- Anchors a switch clamp to a tie rod on an air cylinder. A jaw, drawn in by one screw, does the pressing.
- Datum (0, 0): the tie rod's axis, seen along it. x runs along the screw toward its head. Sizes in mm.
- Tie rod: 5.8 diameter.
- Barrel: 44.45 diameter, axis at (−18.8, −17.5) in one position and (−15.7, −20.3) in the other. The same piece serves both.
- Jaw: its heel, rounded to 0.8, is centred near (7.2, 10.0) in the first position and (7.9, 10.4) in the second, and pushes toward +x. It must not ride up and off. The jaw may stand tilted by up to 2 degrees.
- Screw: M3, at y = 6.3 in the first position and 6.7 in the second, pulling with 1 kN. Its head is 5.5 × 3.
- Room along the tie rod: 10.8.
- 2,400 a year.

The gap between tie rod and barrel narrows to 0.56 mm, so anything thicker that is pulled into it wedges. The hook ends in a round beak of 2.2 mm radius, which touches both cylinders. Being round, it seats equally well in either position.

The face behind the jaw's heel leans 12 degrees over it, so the push holds the heel down. The screw passes through a 3.6 mm hole, which leaves it room to tilt with the jaw. Its head sits in an oval pocket, 6.4 mm wide, with 2 mm of wall on each side.

The outline is the same through its 10.4 mm width. I mill it from 6061-T6 flat bar, cut the pocket and hole from the side, then tumble it.

The model, in FreeCAD:

```python
"""Clamp hook, drawn about the middle of its round beak.

The tie rod's axis, the brief's datum, lies at (-2.0, 4.7) in the first position and (-2.7, 4.3) in the second.
"""

import FreeCAD as App
import Part
from FreeCAD import Vector
from math import cos, radians, sin

CLAMP_W = 10.4
BEAK_R, BEAK_TOP, BEAK_BOTTOM = 2.2, 105, 305  # the hook's sides leave the beak at these angles
HOOK_ROOT, HOOK_UNDERSIDE = 2.1, 12.9  # lengths of those sides
HOOK_BACK, HOOK_WAIST = Vector(10.4, 15.6, 0), Vector(1.4, 7, 0)
HEEL = Vector(5.2, 14.7, 0)
HEEL_R = 0.8
HEEL_LEAN, HEEL_SEAT = 12, (0.75, -3.2)  # the hook's face leans over the heel and keeps it down
HEEL_GAP = 0.25  # drawn as the jaw first meets the tie rod; the screw's last half turn shuts it
CLAMP_INSIDE_R, CLAMP_ROUND = 2.2, 0.6
SCREW_Y, SCREW_SEAT, SCREW_L, SCREW_HOLE = 11, 8.4, 12, 3.6  # the hole leaves the screw room to rock with the jaw
POCKET_W, POCKET_L, POCKET_Y = 6.4, 8.2, 10.6  # oval pocket for the screw's head


def polar(r, angle):
    return Vector(r * cos(radians(angle)), r * sin(radians(angle)), 0)


def tangent_line(centre, radius, angle, *stations):
    """Points on the line that touches a circle at this angle, counted anticlockwise from the contact."""
    contact = centre + polar(radius, angle)
    return [contact + polar(station, angle + 90) for station in stations]


def round_corners(solid, corners, radius):
    edges = [e for e in solid.Edges
             if any(e.CenterOfMass.distanceToPoint(corner) < 0.001 for corner in corners)]
    return solid.makeFillet(radius, edges)


def hook_body():
    top, root = tangent_line(Vector(0, 0, 0), BEAK_R, BEAK_TOP, 0, -HOOK_ROOT)
    bottom, back = tangent_line(Vector(0, 0, 0), BEAK_R, BEAK_BOTTOM, 0, HOOK_UNDERSIDE)
    brow, hollow = tangent_line(HEEL, HEEL_R + HEEL_GAP, HEEL_LEAN, *HEEL_SEAT)
    sides = Part.makePolygon([bottom, back, HOOK_BACK, brow, hollow, HOOK_WAIST, root, top])
    beak = Part.Arc(top, Vector(-BEAK_R, 0, 0), bottom).toShape()
    outline = Part.Face(Part.Wire(sides.Edges + [beak]))
    outline.translate(Vector(0, 0, -CLAMP_W / 2))
    body = outline.extrude(Vector(0, 0, CLAMP_W))
    body = round_corners(body, [root, hollow], CLAMP_INSIDE_R)
    return round_corners(body, [back, HOOK_BACK], CLAMP_ROUND)


def screw_pocket():
    r = POCKET_W / 2
    low = POCKET_Y - POCKET_L / 2
    high = POCKET_Y + POCKET_L / 2
    a = Vector(SCREW_SEAT, low + r, -r)
    b = Vector(SCREW_SEAT, high - r, -r)
    c = Vector(SCREW_SEAT, high - r, r)
    d = Vector(SCREW_SEAT, low + r, r)
    outline = Part.Wire([
        Part.LineSegment(a, b).toShape(),
        Part.Arc(b, Vector(SCREW_SEAT, high, 0), c).toShape(),
        Part.LineSegment(c, d).toShape(),
        Part.Arc(d, Vector(SCREW_SEAT, low, 0), a).toShape(),
    ])
    return Part.Face(outline).extrude(Vector(SCREW_L, 0, 0))


hook = hook_body()
hook = hook.cut(screw_pocket())
hook = hook.cut(Part.makeCylinder(SCREW_HOLE / 2, SCREW_L, Vector(SCREW_SEAT, SCREW_Y, 0), Vector(-1, 0, 0)))

result = hook
Part.show(result)
```
